Please do the rail along each top edge of the rover's nose; we need two a year, one left and one right. Measure forward from the front face of the frame's upright, which the rail butts against. A nose post, 20 mm square aluminium tube, comes up under it with its axis at 160 mm. A cross tube of the same section meets its inner side at 150 mm. The lid lies 20 mm above the post's top and takes M4 screws from above at 14 and 166 mm. The side panel takes M4 screws at mid-height, from outside, at 30 and 150 mm. The sloping front panel's inner face is 180.9 mm forward at lid height. Expect a hand leaning on the rail with 200 N. You can't reach inside it once the nose is built.

The rail joins aluminium tubes, so I weld it to them and use the same kind of stock: 6063 square tube, 20 x 20 x 2 mm, sawn to 180 mm. That leaves 0.9 mm to the front panel. A 200 N hand in the middle of the 160 mm span gives 8 N m, and 10 MPa in the tube.

A 2 mm wall is too thin for a good M4 thread and the inside can't be reached, so each screw gets a blind rivet nut in a 6 mm hole, lightly countersunk. The nuts are 10 mm long and the tube is 16 mm wide inside. Nuts from the top and the side would meet if they shared a station; here they are 16 mm apart along the rail.

Both rows are symmetric about the middle, so turning the rail end for end gives the other side.

The part in OpenSCAD (millimetres):

```openscad
// Nose rail. The upright's front face is at x = -46 and forward is -x; the tube's axis is y = z = 0, with the outer side at +y and the top at +z.

$fn = 96;

LEAD_IN = 0.5;
RIVET_NUT = 6;
BOX = 20;
BOX_WALL = 2;
FRAME_X = [-46, 501];
NOSE_RAIL_X = -226;
NOSE_RAIL_SIDE = [-196, -76];
NOSE_RAIL_TOP = [-212, -60];
eps = 0.01;

// A hole that starts at the origin and runs along -z.
module bore(d, depth, lead_in) {
    translate([0, 0, -depth - eps])
        cylinder(d = d, h = depth + 2 * eps);
    translate([0, 0, -lead_in])
        cylinder(r1 = d / 2, r2 = d / 2 + lead_in + eps, h = lead_in + eps);
}

module square_tube(x0, x1, width = BOX, wall = BOX_WALL) {
    translate([x0, 0, 0])
        rotate([90, 0, 90])
            linear_extrude(x1 - x0)
                difference() {
                    square([width, BOX], center = true);
                    square([width - 2 * wall, BOX - 2 * wall], center = true);
                }
}

module holes(xs) {
    for (x = xs)
        translate([x, 0, BOX / 2])
            bore(RIVET_NUT, BOX_WALL, LEAD_IN);
}

difference() {
    square_tube(NOSE_RAIL_X, FRAME_X[0]);
    rotate([-90, 0, 0])
        holes(NOSE_RAIL_SIDE);
    holes(NOSE_RAIL_TOP);
}
```
